Please design the small gear on the elbow motor's shaft. It drives a spur gear of module 1.5 with 86 teeth, case-hardened, at 84 mm centres. Take the motor's mounting face as zero: the big gear spans 18 to 34 mm. The shaft is 19 mm, with a 6 mm wide key. It has a shoulder at 17.5 mm and ends at 35 mm, with an M6 thread in its end. Torque peaks at about 5 N m and speed at 3,500 rpm, in both directions, in grease. Play must be small, since it shows at the robot's hand, but the gears mustn't bind. The housing leaves a 54 mm bore round you, 40 mm deep, and from its floor a 16 mm bore goes on to 46 mm, for the head of a screw in the shaft's end. Quantity is 60 a year.

Centres of 84 mm and 86 teeth leave 26 teeth, on a 39 mm pitch circle. At 5 N m the tooth force is 5 / 0.0195 = 256 N. Over the 16 mm of shared width that bends the teeth by only about 30 MPa, so wear decides the material, not strength. I use 16MnCr5, hobbed and case-hardened like its partner, with the bore ground afterwards so that the teeth run true.

The teeth are cut 0.06 mm thin, for a little play. The keyway leaves about 5 mm of metal under the tooth roots.

The gear is 18 mm wide. From the shaft's shoulder it therefore covers its partner with 0.5 mm over on one side and 1.5 on the other. It also stands 0.5 mm beyond the shaft's end, so a washer under the end screw clamps the gear and not the shaft.

The part in CadQuery (millimetres):

```python
"""Elbow pinion. z = 0 is its end on the shaft's shoulder, 17.5 from the motor's mounting face; +z points away from the motor."""

import math
import cadquery as cq

LEAD_IN = 0.5
KEY = {19: (6, 3.5, 2.8)}  # DIN 6885: width, depth in the shaft, depth in the hub


def polar(radius, angle):
    return radius * math.cos(math.radians(angle)), radius * math.sin(math.radians(angle))


PROUD = 0.5  # a keyed hub stands beyond its shaft, so that the end screw clamps it
shaft = 19
seat = 17.5

# Involute teeth, 20 degrees. A tooth points along +x.
module = 1.5
teeth = 26
width = seat + PROUD
backlash = 0.06
pressure = math.radians(20)
radius = module * teeth / 2
tip = 2 * (radius + module)
root = radius - 1.25 * module


def half_tooth(r):
    """In degrees, at a radius."""
    at_pitch, slope = math.pi / 2 / teeth - backlash / 2 / radius, math.tan(pressure)
    roll = math.acos(min(radius * math.cos(pressure) / r, 1))
    return math.degrees(at_pitch + slope - pressure - math.tan(roll) + roll)


def outline():
    radii = [root + 2.25 * module * k / 5 for k in range(6)]
    flank = [(r, half_tooth(r)) for r in radii]
    step = 360 / teeth
    profile = cq.Workplane("XY").moveTo(*polar(root, -flank[0][1]))
    for middle in (k * step for k in range(teeth)):
        up, down = [polar(r, middle - a) for r, a in flank], [polar(r, middle + a) for r, a in flank[::-1]]
        profile = (
            profile.spline(up[1:], includeCurrent=True)
            .threePointArc(polar(radii[-1], middle), down[0])
            .spline(down[1:], includeCurrent=True)
            .threePointArc(polar(root, middle + step / 2), polar(root, middle + step - flank[0][1]))
        )
    return profile.close()


wheel = outline().extrude(width)

# chamfers the tooth ends
r, reach = tip / 2 + 0.1, LEAD_IN + 0.2
for z, way in ((width + 0.1, 1), (-0.1, -1)):
    corner = (
        cq.Workplane("XZ")
        .polyline([(r - reach, z), (r, z), (r, z - way * reach)])
        .close()
        .revolve(360, (0, 0, 0), (0, 1, 0))
    )
    wheel = wheel.cut(corner)

# bore, chamfered at both ends
wheel = wheel.faces(">Z").workplane().hole(shaft)
wheel = wheel.edges(cq.selectors.RadiusNthSelector(0)).chamfer(LEAD_IN)

# keyway
key_width, _, key_depth = KEY[shaft]
keyway = cq.Workplane("XY").box(shaft / 2 + key_depth, key_width, width, centered=(False, True, False))

result = wheel.cut(keyway)
```
